A stacked 800 V battery needs 240,000 of these contacts a year, three in each tier's moulded plug, to carry 50 A or earth to the tier below. From the underside of the plug's flange, each reaches down into a 6.2 mm socket whose spring band grips a 6 mm pin at 18.3 mm (15.3 mm for earth) and must be passed by at least 5 mm, while the shallowest socket ends at 27.5 mm; upward it ends at 20 mm, 1 mm beyond a plastic sleeve at least 12.8 mm across, and takes a cable lug under an M5 screw that enters up to 8.8 mm. The plug is moulded round the contact, which must bear the screw's torque and the pull of parting tiers, and the same shot has to form a 3 mm insulating tip on its lower end against fingers.

The awkward demand is the plastic tip, because its melt has to get past the metal. A 3 mm bore therefore runs up the pin to a 2.5 mm cross hole in the tail, and the plug's own plastic flows through both. The plastic left in the cross hole also resists the lug screw's torque, but can't bear it alone: in glass-filled PBT it shears at about 2 × 4.9 mm² × 60 MPa × 5 mm = 2.9 N·m, and an M5 screw of class 8.8 is tightened to about 5 N·m. The tail therefore has a straight knurl of 0.8 mm pitch, 0.3 mm deep, from 9 to 17 mm above the flange's underside; the last 3 mm stay plain, for the mould to seal on. In its 39 grooves, each 0.6 mm wide, the plastic shears only at about 39 × 0.6 mm × 8 mm × 60 MPa × 5 mm = 56 N·m. The sleeve round them would twist off first, at about π/16 × (12.8⁴ − 10⁴) / 12.8 mm³ × 60 MPa = 15.5 N·m, three times the screw's torque.

The bore leaves 21.2 mm² of the 6 mm pin, and 50 / 21.2 = 2.4 A/mm². The metal ends 23.5 mm down, 5.2 mm past the power band's grip. With its tip it reaches 26.5 mm, 1 mm short of the shallowest socket's end.

The tail is 10 mm across. Its shoulder bears on the plastic when tiers part, and a groove 2 mm wide and 0.75 mm deep locks it both ways. The M5 thread is 10.2 mm deep, and 0.8 mm of brass below its drill point keeps melt out.

It is turned from free-cutting brass C360 and gold plated over nickel.

CAD program (FreeCAD, mm):

```python
"""Pin contact. z = 0 is the underside of the plug's flange, and z points up"""

import FreeCAD as App
import Part
from FreeCAD import Vector

DRILL_POINT = 0.3
TAIL_D = 10
TAIL_THREAD = 5
TAIL_DRILL = 4.2
TAIL_HOLE = 11.5
TAIL_TAP = 10.2
TAIL_GROOVE = (11, 13)
PIN_D = 6
PIN_L = 23.5
PIN_SHOULDER = 1.5
PIN_TAIL = 20
PIN_BORE = 3
PIN_CROSS_D = 2.5
PIN_CROSS_Z = 4
CONTACT_D = 8.5
KNURL_TEETH = 39  # 0.8 mm pitch
KNURL_DEPTH = 0.3
KNURL_PLAIN = 3  # from the tail's end


def turned(*profile):
    """A profile of (diameter, z), revolved about z."""
    points = [Vector(d / 2, 0, z) for d, z in profile]
    face = Part.Face(Part.makePolygon(points + points[:1]))
    return face.revolve(Vector(0, 0, 0), Vector(0, 0, 1), 360)


def drilled(d, depth):
    """What a twist drill takes out below z = 0."""
    return turned((0, 0), (d, 0), (d, -depth), (0, -depth - DRILL_POINT * d))


def facing(origin, normal):
    """A place whose z points along normal."""
    return App.Placement(Vector(*origin), App.Rotation(Vector(0, 0, 1), Vector(*normal)))


def contact_tail(end, way):
    """Profile of a contact's tail, over the crests of its knurl; it ends at z = end, and the body is moulded into its groove."""
    near, far = [end - way * at for at in TAIL_GROOVE]
    return [(TAIL_D, far), (CONTACT_D, far), (CONTACT_D, near), (TAIL_D, near), (TAIL_D, end), (0, end)]


def knurl(end):
    """What a straight knurl takes out of a tail that ends at z = end, from its groove up to the plain rim that the mould seals on."""
    low, high = end - sum(TAIL_GROOVE) / 2, end - KNURL_PLAIN
    radii = (TAIL_D / 2 + 0.1, TAIL_D / 2 - KNURL_DEPTH)  # the points lie outside the tail, whose surface stays as flat crests
    star = [App.Rotation(Vector(0, 0, 1), 180 * i / KNURL_TEETH).multVec(Vector(radii[i % 2], 0, low)) for i in range(2 * KNURL_TEETH)]
    core = Part.Face(Part.makePolygon(star + star[:1])).extrude(Vector(0, 0, high - low))
    return Part.makeCylinder(TAIL_D, high - low, Vector(0, 0, low)).cut(core)


def pin_blank():
    """The melt runs through its cross hole and its bore to the insulating tip."""
    blank = turned((0, -PIN_L), (PIN_D, -PIN_L), (PIN_D, PIN_SHOULDER), (TAIL_D, PIN_SHOULDER), *contact_tail(PIN_TAIL, 1))
    bore = drilled(PIN_BORE, PIN_L + PIN_CROSS_Z + PIN_BORE / 2)
    bore = bore.transformed(facing((0, 0, -PIN_L), (0, 0, -1)).toMatrix())
    cross = Part.makeCylinder(PIN_CROSS_D / 2, 2 * TAIL_D, Vector(0, -TAIL_D, PIN_CROSS_Z), Vector(0, 1, 0))
    return blank.cut(bore).cut(cross)


blank = pin_blank()
end = PIN_TAIL

hole = drilled(TAIL_DRILL, TAIL_HOLE).translated(Vector(0, 0, end))
thread = Part.makeCylinder(TAIL_THREAD / 2, TAIL_TAP, Vector(0, 0, end - TAIL_TAP))
contact = blank.cut(hole).cut(thread).cut(knurl(end))

result = contact.removeSplitter()
Part.show(result)
```
